Please design the piece that carries a manipulator arm on the bow of an underwater vehicle. It lies on a plastic floor and passes the arm's load to a metal beam under that floor. One per vehicle, twelve a year.

Datum: x from the beam's centreline, forward; y from the arm's centreline, to port.

- Below: eight steel sleeves, 16 mm across, stand flush through the floor at x ±19 and y −46, −2, 42, 86. M8 bolts go down through them into the beam.
- Above: the arm's foot, 64 mm wide, starts at x 30 and may overhang in front. Nine M8 bolts come down through it at x 42, 63, 84 and y −21, 0, 21.

Count on 220 N up or down at the claw, 736 mm ahead of the beam. It works in sea water, and the arm must come off without reaching under the floor.

220 N at 736 mm is 162 N m about the beam. On bolt rows 38 mm apart that is 4.3 kN a row, or about 1.1 kN a bolt, which M8 carries lightly. The plate mustn't rest on plastic for this, so it bears on the eight sleeves.

Both bolt patterns fit on one flat bar of 6061, 127 × 170 mm and 19.05 thick, sawn, drilled in a jig and hard anodised. Nothing needs milling.

The arm's nine holes are tapped right through. The thickness gives M8 more than two diameters of thread, and the arm comes off from above.

Between the patterns the plate bends. Even if only the foot's 64 mm of width worked, less one 9 mm hole, the stress at the front sleeves would be 158 000/3330 = 47 MPa. The heads of the beam's bolts end 4.5 mm short of the arm's foot, so they can be tightened first.

CAD program (build123d, mm):

```python
"""Arm base. The origin is the middle of its underside, 31.75 mm ahead of the beam's centreline and 20 mm to port of the arm's.
BOW_X and ARM_AT are places on the vehicle."""

from build123d import *

PLATE = 20                                  # the floor's thickness
FLOOR_Z = 52
FLOOR_TOP = FLOOR_Z + PLATE
BEAM_T = 19.05
BOW_X, BOW_BEAM = 758, (63.5, 31.75)        # the beam under the floor: its centreline; its width and height
ARM_AT = (941, 240, 225)
PITCH = {2: 0.4, 2.5: 0.45, 3: 0.5, 4: 0.7, 5: 0.8, 6: 1, 8: 1.25, 10: 1.5, 12: 1.75}
CLEAR = {2: 2.4, 2.5: 2.9, 3: 3.4, 4: 4.5, 5: 5.5, 6: 6.6, 8: 9, 10: 11}
UP = (0, 0, 1)
DOWN = (0, 0, -1)


def frame(at, z=UP, x=None):
    return Plane(origin=at, x_dir=x, z_dir=z).location


def plain(at, along, d, depth, **more):
    """A drilled hole; more: blind, ream, seat (a counterbore's diameter and depth), sink (a countersink's diameter)."""
    return dict(at=tuple(at), along=tuple(along), d=d, depth=depth, **more)


def clear(at, along, m, depth, **more):
    return plain(at, along, CLEAR[m], depth, **more)


def tapped(at, along, m, depth, blind=True, pitch=None):
    return plain(at, along, m, depth, blind=blind, pitch=pitch or PITCH[m])


def pilot(hole):
    """Diameter and full depth of the drill for a hole."""
    if "pitch" not in hole:
        return hole["d"], hole["depth"]
    return round(hole["d"] - hole["pitch"] + 0.001, 2 if hole["d"] <= 3 else 1), hole["depth"] + 2.5 * hole["pitch"] * hole["blind"]


def drill(holes):
    """Cuts holes into the part that is being built; a blind one ends in the drill's point."""
    tools = []
    for h in holes:
        (core, deep), r, lead = pilot(h), h["d"] / 2, 0.5
        mouth = [(r, -lead)]
        if "sink" in h:
            mouth = [(h["sink"] / 2, -lead), (h["sink"] / 2, 0), (r, h["sink"] / 2 - r)]
        if "seat" in h:
            mouth = [(h["seat"][0] / 2, -lead), (h["seat"][0] / 2, h["seat"][1]), (r, h["seat"][1])]
        end = [(core / 2, h["depth"]), (core / 2, deep)] if deep > h["depth"] else []
        points = [(0, -lead), *mouth, (r, h["depth"]), *end, (0, deep + 0.3 * core * h.get("blind", False))]
        tools.append(frame(h["at"], h["along"]) * Solid.revolve(Face(Wire.make_polygon([(a, 0, b) for a, b in points])), 360, Axis.Z))
    with Locations(Location()):
        add(tools, mode=Mode.SUBTRACT)


ARM_BASE = (127, 170, BEAM_T)
ARM_BASE_AT, MOUNT_Z = (BOW_X + (ARM_BASE[0] - BOW_BEAM[0]) / 2, ARM_AT[1] + 20, FLOOR_TOP), FLOOR_TOP + BEAM_T
MOUNT_FOOT = 26
MOUNT_BOLTS = [clear((x, y, MOUNT_Z + MOUNT_FOOT), DOWN, 8, MOUNT_FOOT) for x in (800, 821, 842) for y in (-21, 0, 21)]
ARM_BASE_BOLTS = [clear((BOW_X + x - ARM_BASE_AT[0], y, BEAM_T), DOWN, 8, BEAM_T) for x in (-19, 19) for y in (-66, -22, 22, 66)]
ARM_BASE_HOLES = ARM_BASE_BOLTS + [tapped((h["at"][0] - ARM_BASE_AT[0], h["at"][1] + ARM_AT[1] - ARM_BASE_AT[1], BEAM_T), DOWN, 8, BEAM_T, False) for h in MOUNT_BOLTS]
size = ARM_BASE
holes = ARM_BASE_HOLES

with BuildPart() as p:
    Box(*size, align=(Align.CENTER, Align.CENTER, Align.MIN))
    drill(holes)

result = p.part
```
